- Carries the ratings of a 2.2 kW gear motor, to be read from above for as long as the motor is in use.
- Sits on top of the motor's cast iron jacket, a cylinder 240 mm in outside diameter and 5 mm thick.
- Datum: the front end of the jacket, and the vertical plane through the motor axis.
- The jacket has four 2 mm holes through it, 9 and 73 mm behind its front end and 15° to each side of the top.
- Cooling air flows directly under the jacket, so nothing should stick through into it.
- Room: from the front end back to the fan cowl at 114 mm, and 60° to each side of the top.
- The text needs a clear field of 55 x 55 mm between the fixings.
- No load beyond vibration and wiping. Dust, drips and some sprayed water, in sheds up to 40 °C.
- 300 a year.

The plate has to lie close on a round jacket and keep its text through years of damp. I cut it by laser from 0.8 mm 5052 sheet, which resists wet air well and needs no tool of its own at 300 a year.

It is rolled to a 120 mm inside radius, the same as the jacket. It covers 34° of arc, about 71 mm, and is 72 mm long. Left flat, a plate this wide would stand about 5 mm off the jacket along both sides.

Four 2.5 mm holes match those in the jacket. They are 0.5 mm larger, so small errors in drilling and rolling don't stop the pins. I use 2 mm grooved pins, 5 mm long: 0.8 mm is taken by the sheet, and the remaining 4.2 mm ends inside the 5 mm jacket, clear of the air. The holes keep at least 2.7 mm of metal to the edges. Between the 3.6 mm pin heads, a field of about 60 x 60 mm is left for text.

The part in OpenSCAD (millimetres):

```openscad
// Nameplate. The z axis is the motor's and points to the fan; y points up.
// z = 0 is the plate's front edge, 5 mm behind the front end of the jacket.

$fn = 96;

JACKET_D = 240;
PLATE_L = 72;
PLATE_ARC = 34;
PLATE_SHEET = 0.8;
RIVET_HOLE = 2.5;
RIVETS = [for (side = [-1, 1], z = [4, PLATE_L - 4]) [90 + side * (PLATE_ARC / 2 - 2), z]];

module disc(d, z0, z1) {
    translate([0, 0, z0])
        cylinder(d = d, h = z1 - z0);
}

// A place on a cylinder, with z pointing outward.
module radial(angle, r, z) {
    rotate([0, 0, angle])
        translate([r, 0, z])
            rotate([0, 90, 0])
                children();
}

module plate() {
    difference() {
        rotate([0, 0, 90 - PLATE_ARC / 2])
            rotate_extrude(angle = PLATE_ARC, $fn = 720)
                translate([JACKET_D / 2, 0])
                    square([PLATE_SHEET, PLATE_L]);
        for (rivet = RIVETS)
            radial(rivet[0], JACKET_D / 2, rivet[1])
                disc(RIVET_HOLE, -1, 2);
    }
}

plate();
```
